Knocks to the shoulder of a drone's hydrogen cylinder must be kept off its carbon wrap, and the same part has to stop the cylinder from sliding lengthwise in its cradle. The cylinder is 105 mm across; from its shoulder line a half-elliptical dome runs 50 mm forward to a 32 mm neck, which carries a 38 mm regulator. Under the cylinder, the cradle has a crosswise groove 4.6 mm wide and 52 mm long, centred 10.4 mm behind the shoulder line, with its floor 60.3 mm below the axis. From the groove forward the cradle is bored to 111.6 mm; behind it, to only 107 mm. Cylinder and regulator weigh 1.6 kg and may push with 40 N either way. Two guards a year, outdoors and dry.

The part is a thin dome with a rib, a shape that a mould would make well but two a year would never repay. I print it in PA12 powder, which is tough enough to take knocks and needs no supports inside the dome.

It follows the cylinder's shape with 0.4 mm of room for the adhesive. It is drawn with that room all round, and glued on 0.4 mm further back, where its front rim meets the dome. That brings the middle of the rib from 10 to 10.4 mm behind the shoulder line, in line with the groove. The wall is 2.4 mm, so the outside is 110.6 mm across and enters the cradle's 111.6 mm bore. The shell starts at the groove, because the cradle is too narrow behind it. A 52 mm opening at the front leaves the neck and regulator free.

Underneath, a rib 4 mm thick and 50 mm wide drops into the groove with 0.3 mm of play on each face. It reaches 59.8 mm from the axis and stays 0.5 mm off the groove's floor, so the saddles keep the cylinder's weight. At 40 N, its 200 mm² root sees 0.2 MPa of shear.

The part in FreeCAD (millimetres):

```python
"""Neck guard. The origin is on the cylinder's axis, 108 mm behind the shoulder line, and +Y points down; glued on, the guard sits 0.4 mm further back than drawn."""

import math

import FreeCAD as App
import Part
from FreeCAD import Vector

TANK_D = 105
TANK_SHOULDER = 108
TANK_DOME = 50
GUARD_T, GUARD_PLAY, GUARD_OPEN, GUARD_START = 2.8, 0.4, 26, 96
RIB_W = 50
RIB_T = 4
RIB_H = 4.5

UP = Vector(0, 0, 1)


def flask(grow, start):
    """The cylinder's outline from start on, so much larger all round; Z runs toward the neck."""
    r, dome = TANK_D / 2 + grow, TANK_DOME + grow
    centre = Vector(0, 0, TANK_SHOULDER)
    shoulder = Vector(r, 0, TANK_SHOULDER)
    top = Vector(0, 0, TANK_SHOULDER + dome)
    ellipse = Part.Ellipse(shoulder, top, centre)
    side = Part.makePolygon([top, Vector(0, 0, start), Vector(r, 0, start), shoulder])
    arc = Part.ArcOfEllipse(ellipse, 0, math.pi / 2).toShape()
    return Part.Face(Part.Wire(side.Edges + [arc]))


RIB_REACH = TANK_D / 2 + GUARD_T + RIB_H

guard = flask(GUARD_T, GUARD_START).revolve(Vector(0, 0, 0), UP, 360)
rib = Part.makeBox(RIB_W, RIB_REACH, RIB_T, Vector(-RIB_W / 2, 0, GUARD_START))
guard = guard.fuse(rib).removeSplitter()
guard = guard.cut(flask(GUARD_PLAY, GUARD_START - 10).revolve(Vector(0, 0, 0), UP, 360))
guard = guard.cut(Part.makeCylinder(GUARD_OPEN, 2 * TANK_DOME, Vector(0, 0, TANK_SHOULDER), UP))

result = guard.removeSplitter()
Part.show(result)
```
